This horizontal plate carries a robot head's lift drive. The datum is the tube axis at the plate's underside: x right, y forward, in mm.

- Support: a vertical plate's upper edge, y = 60 to 69.5. M4 threads at x = -48, -22, 24; 4 mm pins at x = -41, 12; all at y = 64.8.
- Lead screw at (-34, 27). Its 16 mm bearing stands 2 mm above the underside and must be centred here. M3 threads of its housing: 12 either side in x. Thrust: 80 N down.
- NEMA 17 motor below, at (-34, -53), moved ±1 in y to tension the belt.
- M3 posts: (-32 and 24, -174 and -84), (-52, 54), (4, 54), (-50, -181). M3 buffer: (8, 43). M5 x 0.5 sensor: (-8, 43).
- Cable grommets, 14 mm: (2, -165), (24, -50).
- Room: x -58.5 to 38.5, y -193.5 to 69.5.
- 240 a year.

Bearing, pins and motor must keep their places to each other, so the plate is milled in 6061-T6 and anodised.

It hangs from its front edge. The screw's 80 N acts 33 mm from the support, so a section 94 x 6.35 mm sees 2,640 / 632 = 4 MPa and sinks 80 x 33³ / (3 x 69,000 x 2,006) = 0.007 mm. The belt stays in line.

The bearing fits a 16 mm seat, 2 mm deep, which also centres its housing. Above it the hole narrows to 13 mm and leaves a shoulder for the outer ring.

The motor's pilot and four screws sit in slots along y, which give ±1 mm of belt adjustment. The pins slip into 4.03 mm holes, so the plate lifts off for service. Posts, buffer and sensor screw into the plate itself.

The outline is 94 x 257.5 mm with 3 mm corners, at least 1.5 mm inside the room at the sides.

The part in CadQuery (millimetres):

```python
"""Top plate. x and y run from the tube's axis; z runs up from the floor, so the underside lies at z = 1196."""

import cadquery as cq

QUARTER = 6.35
THREE_8 = 9.53
CLEAR = {2: 2.4, 3: 3.4, 4: 4.5, 5: 5.5, 6: 6.6}  # ISO 273 clearance holes
LEAD_IN, PRESS = 0.5, 0.03  # chamfer of a seat; the pins' holes are reamed so much over, so that the pins slip in
DOWEL_D = 4  # ISO 2338


def grid(us, vs):
    return [(u, v) for u in us for v in vs]


def both(size, middle=0):
    return (middle - size, middle + size)


def shifted(points, by):
    return [(u + by[0], v + by[1]) for u, v in points]


SENSOR_D = 5
MOTOR_PILOT = 22
MOTOR_HOLES = grid(both(15.5), both(15.5))
HEAD_X, HEAD_Y, HEAD_Z = (-57, 37), (60, 60 + THREE_8), (1050, 1196)
TOP_Z, TOP_END = (HEAD_Z[1], HEAD_Z[1] + QUARTER), -188
TOP_SCREWS, TOP_DOWELS = grid((-48, -22, 24), [sum(HEAD_Y) / 2]), grid((-41, 12), [sum(HEAD_Y) / 2])
SCREW_AT = (-34, 27)
HOUSING_SCREWS = grid(both(12), [0])
LIFT_BELT_C = 80
LIFT_MOTOR_AT = (SCREW_AT[0], SCREW_AT[1] - LIFT_BELT_C)
LIFT_STOP_TOP = (8, 43)
LIFT_HOME = (-8, 43)
DRIVE_HOLES = grid(both(28), (-40, 50))
HEAD_BOARD_AT = (-4, -134)
CONDUIT_AT = (2, -165)
GROMMET_D = 14
LID_SCREWS = [(-52, 54), (4, 54), (-50, -181)]

LEAD_WAY = (24, -50)  # the leads of the lift pass the top plate here

plate = (
    cq.Workplane("XY", origin=(0, 0, TOP_Z[0]))
    .pushPoints([(sum(HEAD_X) / 2, (TOP_END + HEAD_Y[1]) / 2)])
    .rect(HEAD_X[1] - HEAD_X[0], HEAD_Y[1] - TOP_END)
    .extrude(QUARTER)
    .edges("|Z")
    .fillet(3)
)

# seats, with a lead-in at the underside
plate = (
    plate.pushPoints([SCREW_AT]).circle(16 / 2).cutBlind(2)  # upper 625 bearing, which centres the housing
    .pushPoints(TOP_DOWELS).circle((DOWEL_D + PRESS) / 2).cutBlind(QUARTER)
    .faces("<Z").edges("%CIRCLE").filter(lambda e: e.IsClosed())
    .chamfer(LEAD_IN)
)

plate = (
    plate.pushPoints([SCREW_AT]).circle(13 / 2).cutBlind(QUARTER)
    # the motor slides to tighten the belt
    .pushPoints([LIFT_MOTOR_AT]).slot2D(MOTOR_PILOT + 2.2, MOTOR_PILOT + 0.2, 90).cutBlind(QUARTER)
    .pushPoints(shifted(MOTOR_HOLES, LIFT_MOTOR_AT)).slot2D(5.6, 3.6, 90).cutBlind(QUARTER)
    .pushPoints(shifted(HOUSING_SCREWS, SCREW_AT)).circle(CLEAR[3] / 2).cutBlind(QUARTER)
    .pushPoints(TOP_SCREWS).circle(CLEAR[4] / 2).cutBlind(QUARTER)
    .pushPoints(shifted(DRIVE_HOLES, HEAD_BOARD_AT) + LID_SCREWS + [LIFT_STOP_TOP]).circle(3 / 2).cutBlind(QUARTER)
    .pushPoints([LIFT_HOME]).circle(SENSOR_D / 2).cutBlind(QUARTER)
    .pushPoints([CONDUIT_AT, LEAD_WAY]).circle(GROMMET_D / 2).cutBlind(QUARTER)
)

result = plate
```
